Two of these close round the three lift gears on each side of a pallet shuttle. Datum: the joint plane, and the midpoint between the two crank axes; (along, up) in mm.
- Crank gears at (−40, 0) and (40, 0), tip Ø84; pinion at (100, 0), tip Ø44. All are 44 wide, centred on the joint.
- Each shaft has a sealed 25 × 52 × 15 bearing in each half, starting 23 from the joint. Nuts of Ø38 and shafts pass outside.
- Outer crank bearing: 7.7 kN from the rod at standstill; in motion the tooth load joins in.
- Four pillars carry the case, with Ø14 × 4 spigots and M8 bolts at (−78, −40), (0, −40), (120, −40), (0, 40).
- Room: 51 above and below the axes; a frame wall at 151.
- Grease stays in; meltwater stays out.
- One pattern for all four halves, 1,200 a year.

One pattern for every half means the holes must mirror about the line of the shafts. The pillars' holes at −78 and 120 therefore get twins above, which take two more bolts, and the dowels stand at (85, ±38). Turn one half over and it closes on the other.

I mill it from S355 flat bar, 228 × 100 × 41 mm. Joint face, bearing seats and dowel holes come from one set-up, so the shafts line up when the halves meet. The thickness is 23 for the gears, 15 for the bearing and 3 for a lip that holds it, bored 44 to pass the nut.

The crank gears' rooms have a radius of 44, 2 mm outside the teeth, and leave 6 mm of wall above and below. Each bolt hole has a 14 mm seat, 4.5 deep, in the back, so a spigot enters fully and the pillar's shoulder bears on the case.

The bearings' own seals shut the bores. Meltwater would creep in between bare milled faces, from the rim and from the bolt holes, so I close the joint with a thin film of flange sealant, carried round every bolt hole and kept clear of the bearing seats. The faces are wiped free of grease first, and the bolts are tightened while the film is wet, so that it doesn't hold the halves apart. A case that has been opened needs a fresh film.

The part in OpenSCAD (millimetres):

```openscad
// Case half. The joint face lies at z = 0; two halves, one turned over, make a closed case, which is packed with cold grease. A thin film of flange sealant shuts the joint.

$fn = 96;
eps = 0.01;

B6205 = [25, 52, 15, 33.6];
SEAT_D = B6205[1];
BEARING_W = B6205[2];
LIP_D = 44;
LEAD = 0.5;
MODULE = 2;
CRANK_TEETH = 40;
LIFT_PINION_TEETH = 20;
CRANK_Y = MODULE * CRANK_TEETH / 2;
LIFT_Y = CRANK_Y + MODULE * (CRANK_TEETH + LIFT_PINION_TEETH) / 2;
CASE_T = 41;
CASE_H = 100;
CASE_YS = [-92, 136];
CASE_R = 10;
CASE_ROOM = 23;
CASE_ROOM_RS = [44, 44, 28];
CASE_BORES = [[-CRANK_Y, 0], [CRANK_Y, 0], [LIFT_Y, 0]];
CASE_PILLARS = [[-78, -40], [0, -40], [120, -40], [0, 40]];
CASE_TIES = [[-78, 40], [120, 40]];
CASE_DOWELS = [[85, -38], [85, 38]];
DOWEL = [6, 30];
DOWEL_DEPTH = DOWEL[1] / 2 + 0.5;
CASE_SPIGOT = [14, 4];
SPIGOT_SEAT = CASE_SPIGOT[1] + 0.5;
CLEAR_8 = 9;
DRILL_POINT = 140;

// The tapped or reamed length, the drilled hole beyond it, and the drill's point.
module blind_hole(size, depth, core, bottom) {
    rotate_extrude()
        polygon([
            [0, eps],
            [size / 2, eps],
            [size / 2, -depth],
            [core / 2, -depth],
            [core / 2, -bottom],
            [0, -bottom - core / 2 / tan(DRILL_POINT / 2)]
        ]);
}

module dowel_hole(diameter = DOWEL[0], depth = DOWEL_DEPTH) {
    blind_hole(diameter, depth, diameter - 0.3, depth + 2);
}

// Gear room, bearing seat with its lead-in, and the lip's hole.
module bore(room_r) {
    rotate_extrude($fn = 192)
        polygon([
            [0, eps],
            [room_r, eps],
            [room_r, -CASE_ROOM],
            [SEAT_D / 2 + LEAD, -CASE_ROOM],
            [SEAT_D / 2, -CASE_ROOM - LEAD],
            [SEAT_D / 2, -CASE_ROOM - BEARING_W],
            [LIP_D / 2, -CASE_ROOM - BEARING_W],
            [LIP_D / 2, -CASE_T - eps],
            [0, -CASE_T - eps]
        ]);
}

module pillar_hole() {
    translate([0, 0, -CASE_T - eps]) {
        cylinder(d = CLEAR_8, h = CASE_T + 2 * eps);
        cylinder(d = CASE_SPIGOT[0], h = SPIGOT_SEAT + eps);
    }
}

module blank() {
    translate([0, 0, -CASE_T])
        linear_extrude(CASE_T)
            translate([(CASE_YS[0] + CASE_YS[1]) / 2, 0])
                offset(r = CASE_R)
                    square([CASE_YS[1] - CASE_YS[0] - 2 * CASE_R, CASE_H - 2 * CASE_R], center = true);
}

module case_half() {
    difference() {
        blank();
        for (i = [0 : len(CASE_BORES) - 1])
            translate(CASE_BORES[i]) bore(CASE_ROOM_RS[i]);
        for (at = concat(CASE_PILLARS, CASE_TIES))
            translate(at) pillar_hole();
        for (at = CASE_DOWELS)
            translate(at) dowel_hole();
    }
}

case_half();
```
